Please design the cap that closes a micro servo from below and carries its circuit board. Depths are below the seam, x from mid-case.

The shell above measures 19.6 x 8.1 mm at the seam. Its lip is 0.7 deep and 18.74 x 7.24, with crush ribs that measure 19.0 x 7.5 over all. The board is 11.4 x 6.3 x 0.6 mm, lies from x -8.9 to 2.5 with its underside at 1.45, and has parts on both faces; ribs hold it down from above. The motor, 6 mm across and centred at x 5.9, ends at 3.0. Its two tags, at x 4.4 and y ±1.6, reach 3.3, and the 0.4 mm wires soldered to them reach 3.4.

Three 0.9 mm wires leave side by side through the end at -x, under a tongue of the shell that ends at 2.475, where it is 2.83 mm wide, and widens by 5° a side towards the seam. They must not slip when tugged. The cap may reach 5 mm deep. It sees damp air, grit and hard landings. Quantity: 30,000 a year.

A plain drafted tray does the job, injection moulded in PBT-GF30, which keeps its size in damp air and so keeps its grip on the shell's ribs. Walls and floor are 0.8 mm, and the cap is 4.15 mm deep.

A step 0.35 mm in from the skin and 0.75 deep takes the lip. The ribs are 0.05 mm tight in it on each side, so they centre the cap and grip it until a shrunk sleeve holds the case shut.

The wire notch is 2.8 mm wide at its foot, for 2.7 mm of wires. Its floor lies 0.75 mm under the tongue, so 0.9 mm wires are squeezed by 0.15. Its sides open by 5° towards the seam, and the tongue slides in.

Four ledges carry the board by its long edges, which leaves the middle free for parts. Two stops stand 0.15 mm off its end. A well 0.15 mm deep under the tags gives their wires room and still leaves 0.65 mm of floor.

CAD program (build123d, mm):

```python
"""Bottom cap. Heights run up from z = 0, just under the cap; the seam, from which the brief counts depths, lies at z = 4.2."""

from math import radians, tan
from build123d import *

CASE_L, CASE_W, CORNER_R, EDGE_R = 19.6, 8.1, 0.5, 0.2  # widest at the lower seam
BASE_Z = 0.05
LOW_SEAM = 4.2
DRAFT = 0.5
WALL = 0.8
INNER_R = 0.2
LOW_LIP_H, LIP_STEP = 0.7, 0.35
MODULE = 0.15
OUTPUT_MODULE = 0.2
MOTOR_TEETH, OUTPUT_TEETH = 11, 30
WHEEL_TEETH = {1: 34, 2: 42, 3: 41, 4: 41}
PINION_TEETH = {1: 12, 2: 15, 3: 15, 4: 12}
GAP = 0.05
END_PLAY = 0.15
OUTPUT_X = -5.75
PIN_B_X = OUTPUT_X + OUTPUT_MODULE * (OUTPUT_TEETH + PINION_TEETH[4]) / 2
PIN_A_X = PIN_B_X + MODULE * (WHEEL_TEETH[2] + PINION_TEETH[1]) / 2
MOTOR_X = PIN_A_X + MODULE * (WHEEL_TEETH[1] + MOTOR_TEETH) / 2
TAG_X, TAG_WELL_L, TAG_WELL_W, TAG_WELL_H = -1.5, 2.6, 4.4, 0.15  # the well in the cap gives the wires room
BOARD_L = 11.4
BOARD_T = 0.6
BOARD_X, BOARD_Z = -3.2, 2.75
RIB_XS, RIB_T, RIB_Y = (-6.5, 0.6), 0.7, 2.8
LEAD_Z, NOTCH_W, NOTCH_H, NOTCH_SLOPE = 1.35, 2.8, 0.75, 5  # the notch pinches the wires


def lean(z):
    """How far the draft has drawn the case's skin in at height z."""
    return abs(z - LOW_SEAM) * tan(radians(DRAFT))


def case_outline(z, inset=0.0):
    """The case's section at height z, or a line inset from it."""
    inset += lean(z)
    with BuildSketch(Plane.XY.offset(z)) as outline:
        RectangleRounded(CASE_L - 2 * inset, CASE_W - 2 * inset, max(CORNER_R - inset, 0.25))
    return outline.sketch


def room(outline, depth):
    """A drafted pocket with a rounded floor; it runs up from outline, or down if depth is negative."""
    with BuildPart() as pocket:
        extrude(outline, abs(depth), dir=(0, 0, depth), taper=DRAFT)
        fillet(pocket.edges().group_by(Axis.Z)[-1 if depth > 0 else 0], INNER_R)
    return pocket.part


def notch_outline(bottom, inset=0.0):
    """The lead's notch in the end wall, from bottom up to the lower seam."""
    half = NOTCH_W / 2 - inset
    foot, top = (half + (z - LEAD_Z + NOTCH_H / 2) * tan(radians(NOTCH_SLOPE)) for z in (bottom, LOW_SEAM))
    with BuildSketch(Plane.YZ.offset(-CASE_L / 2 + inset)) as outline:
        Polygon((-foot, bottom), (foot, bottom), (top, LOW_SEAM), (-top, LOW_SEAM), align=None)
    return outline.sketch


floor_z = BASE_Z + WALL
with BuildPart() as cap:
    extrude(case_outline(LOW_SEAM), LOW_SEAM - BASE_Z, dir=(0, 0, -1), taper=DRAFT)
    fillet(cap.edges().group_by(Axis.Z)[0], EDGE_R)
    # Room, step for the middle shell's lip, notch for the lead and well for the motor's tags
    add(room(case_outline(LOW_SEAM, WALL), floor_z - LOW_SEAM), mode=Mode.SUBTRACT)
    extrude(case_outline(LOW_SEAM, LIP_STEP), -LOW_LIP_H - GAP, mode=Mode.SUBTRACT)
    extrude(notch_outline(LEAD_Z - NOTCH_H / 2), 2 * WALL, mode=Mode.SUBTRACT)
    with BuildSketch(Plane.XY.offset(floor_z)):
        with Locations((MOTOR_X + TAG_X - TAG_WELL_L / 4, 0)):
            RectangleRounded(TAG_WELL_L, TAG_WELL_W, CORNER_R)
    extrude(amount=-TAG_WELL_H, mode=Mode.SUBTRACT)
    # Ledges under the board, and two stops at its end
    stop_x = BOARD_X + BOARD_L / 2 + END_PLAY + RIB_T / 2
    for xs, top in ((RIB_XS, BOARD_Z), ((stop_x,), BOARD_Z + BOARD_T)):
        with BuildSketch(Plane.XY.offset(floor_z)):
            with Locations(*[(x, side * (RIB_Y + RIB_T / 2)) for x in xs for side in (1, -1)]):
                Rectangle(RIB_T, RIB_T)
        extrude(amount=top - floor_z, taper=DRAFT)

result = cap.part
```
